In our torch lifter the slide hangs on the drive nut, and this part is what it hangs by. The nut's head, 19.8 mm wide, lies in a 20 mm wide window in the slide's top face, flush with that face. A 12 mm screw runs up through the middle. The slide's face is solid from 10 to 17.5 mm either side of the axis, where two walls rise.

The hanging load is 34 N. If the ram snags on the way up, the nut pulls with 330 N. This part is also the upper hard stop: it meets four screw heads, 5.5 mm across and 3 mm high, on a 20 mm square round the axis. In front, an adjusting nut moves with the drive nut, its nearest point 16 mm from the axis. Dusty, lightly greased surroundings; 1,000 a year.

A flat plate over the nut's window does both jobs, so this is laser-cut 304 sheet, 2 mm thick and tumbled. It resists rust and needs no coat.

At 33 x 23 mm it fits between the walls with 1 mm each side and stays 4.5 mm clear of the adjusting nut. The 13 mm hole gives the screw 0.5 mm all round.

Four M3 screws sit 13 mm either side of the axis, in the solid strips of the slide, and 8 mm apart. With button heads 1.65 mm high they stay below the 3 mm stop heads, so the plate itself meets the stop.

In a snag each side carries 165 N, 3.1 mm from the nut's edge: 0.51 N m. Beside the hole 10 mm of width is left, which gives 77 MPa, well below what 304 yields at.

The part in build123d (millimetres):

```python
"""Nut retainer."""

from build123d import *

CLEAR = {3: 3.4, 4: 4.5, 5: 5.5}
RETAINER_W = 33
RETAINER_H = 23
RETAINER_T = 2
RETAINER_R = 2
RETAINER_BORE = 13
RETAINER_SCREWS = [(a, b) for a in (-13, 13) for b in (-4, 4)]


def retainer_outline():
    with BuildSketch() as outline:
        RectangleRounded(RETAINER_W, RETAINER_H, RETAINER_R)
        Circle(RETAINER_BORE / 2, mode=Mode.SUBTRACT)
        with Locations(RETAINER_SCREWS):
            Circle(CLEAR[3] / 2, mode=Mode.SUBTRACT)
    return outline.sketch


with BuildPart() as retainer:
    extrude(retainer_outline(), RETAINER_T)

result = retainer.part
```
